Inside a pull switch, a brass dome slides along this fixed contact and leaves it when the lamps are off. Two are used in each switch, 100,000 a year, both the same way round. Datum: the centre of its rivet, on the inner face of an insulating board, with x along the slide.

- The dome's tip is about 0.8 mm across and runs on y = 0 from x = 25.2 (off, standing on the board) to x = -3.5, under 4.3 N where it stands in use and up to 6.7 N between. It crosses the rivet.
- From x = 20.5 down it must ride 0.6 mm above the board, having climbed gently.
- The rivet has a 2.3 mm shank, and its head can be shaped to suit.
- The board can have an opening near the far end.
- Keep clear of 2.7 mm holes at (0, -5.2), (9.6, 3.3) and (17.0, 3.7), which hold terminals' tails.
- 15 A in one strip and 30 A in the other, which feeds two lamp circuits at once, at no more than 5 A/mm² where the dome stands in use: x = 15.8, 6.4 and -3.

On a flat board the ride height fixes the thickness at 0.6 mm, so 15 A needs at least 5 mm of width. The holes on the +y side start at about y = 1.95. With that edge cut back to 1.7 mm and 3.5 mm kept on the other side, 5.2 x 0.6 = 3.1 mm², or 4.8 A/mm².

That holds for 15 A only. At 30 A such a strip reaches 9.6 A/mm², nearly twice the limit. I therefore make the strip 1.2 mm thick and let it 0.6 mm into the board, so that the dome still rides at 0.6 mm: 5.2 x 1.2 = 6.2 mm², or 4.8 A/mm². With the edge at y = 1.7, its pocket would leave at most 0.25 mm of board beside the holes, and that would break out. From about x = 5 to x = 17.5 the strip therefore runs from y = 1 to y = -4.2, which is still 5.2 mm wide and leaves about 0.9 mm of board. Both strips are alike, so one die makes them; the one with 15 A carries 2.4 A/mm².

I ask the board's designer for a pocket 0.6 mm deep, to this outline, under each strip, and for a slot at the tip that reaches x = 23.6. Without the pockets the dome would ride 0.6 mm too high.

Copper strip suits the current and a progressive die. Round the rivet the strip widens to a 5.8 mm eye reaching x = -5, so the dome still has metal under it at the end of its stroke. There 5.8 x 1.2 = 7.0 mm² carries 30 A at 4.3 A/mm². The pocket of a 7 mm eye would leave only 0.35 mm of board beside the hole at (0, -5.2); this one leaves about 0.9 mm. The hole is countersunk to 3.1 mm, so a flush rivet head lets the dome pass.

From x = 17.5 the strip narrows to 3.4 mm, and at x = 21 it bends 15 degrees into the board. Over 2.3 mm it sinks 0.6 mm, to the board's face. This makes the dome's ramp, and in a slot the tip also stops the strip turning. When off, the dome stands more than 1 mm beyond the copper.

CAD program (CadQuery, mm):

```python
"""Contact strip. z = 0 is the face that the dome slides on; the board's inner face is at z = 0.6."""

from math import cos, radians, sin, tan
import cadquery as cq

BEND_R = 0.8
CONTACT_H, POCKET_H = 0.6, 0.6  # the dome's ride height above the board, and the strip's depth in the board's pocket
STRIP_T = CONTACT_H + POCKET_H  # for 30 A
STRIP_L, EYE_W, EYE_L, EYE_R, TIP_W = 21, 5.8, 5, 2, 3.4
RUN_NEAR, RUN_FAR, RUN_END = 1, 4.2, 17.5  # the runway's +y edge, clear of the terminals' tails, its -y edge, and its end in x
RAMP_L = 2.3
RAMP_ANGLE = 15
RIVET_HOLE, SUNK_D = 2.3, 3.1


def strip_section():
    """The corners of the bent sheet, with a square end on the ramp."""
    half, angle = STRIP_T / 2, radians(RAMP_ANGLE)
    miter = half * tan(angle / 2)
    end_x, end_z = STRIP_L + RAMP_L, half + RAMP_L * tan(angle)
    dx, dz = half * sin(angle), half * cos(angle)
    return [(-EYE_L, 0), (STRIP_L + miter, 0), (end_x + dx, end_z - dz),
            (end_x - dx, end_z + dz), (STRIP_L - miter, STRIP_T), (-EYE_L, STRIP_T)]


def strip_outline(tip_x):
    """An eye for the rivet, the dome's runway, and a narrow tip for the slot."""
    eye, tip = EYE_W / 2, TIP_W / 2
    return [(-EYE_L, eye), (eye, eye), (EYE_W - RUN_NEAR, RUN_NEAR), (RUN_END, RUN_NEAR),
            (STRIP_L - tip, tip), (tip_x, tip), (tip_x, -tip), (STRIP_L - tip, -tip),
            (RUN_END, -RUN_FAR), (RUN_FAR, -RUN_FAR), (eye, -eye), (-EYE_L, -eye)]


section = strip_section()
outer_bend, inner_bend = section[1], section[4]

strip = (
    cq.Workplane("XZ")
    .polyline(section).close()
    .extrude(EYE_W, both=True)
    .edges("|Y").edges(cq.selectors.NearestToPointSelector((outer_bend[0], 0, outer_bend[1])))
    .fillet(BEND_R + STRIP_T)
    .edges("|Y").edges(cq.selectors.NearestToPointSelector((inner_bend[0], 0, inner_bend[1])))
    .fillet(BEND_R)
)

# the tip's far corners lie beyond the end of the ramp
outline = (
    cq.Workplane("XY", origin=(0, 0, -STRIP_L))
    .polyline(strip_outline(STRIP_L + 2 * RAMP_L)).close()
    .extrude(2 * STRIP_L)
    .edges("|Z").edges("not >X")
    .fillet(EYE_R)
)

result = (
    strip.intersect(outline)
    .faces("<Z").workplane(origin=(0, 0, 0))
    .cskHole(RIVET_HOLE, SUNK_D, 90)
)
```
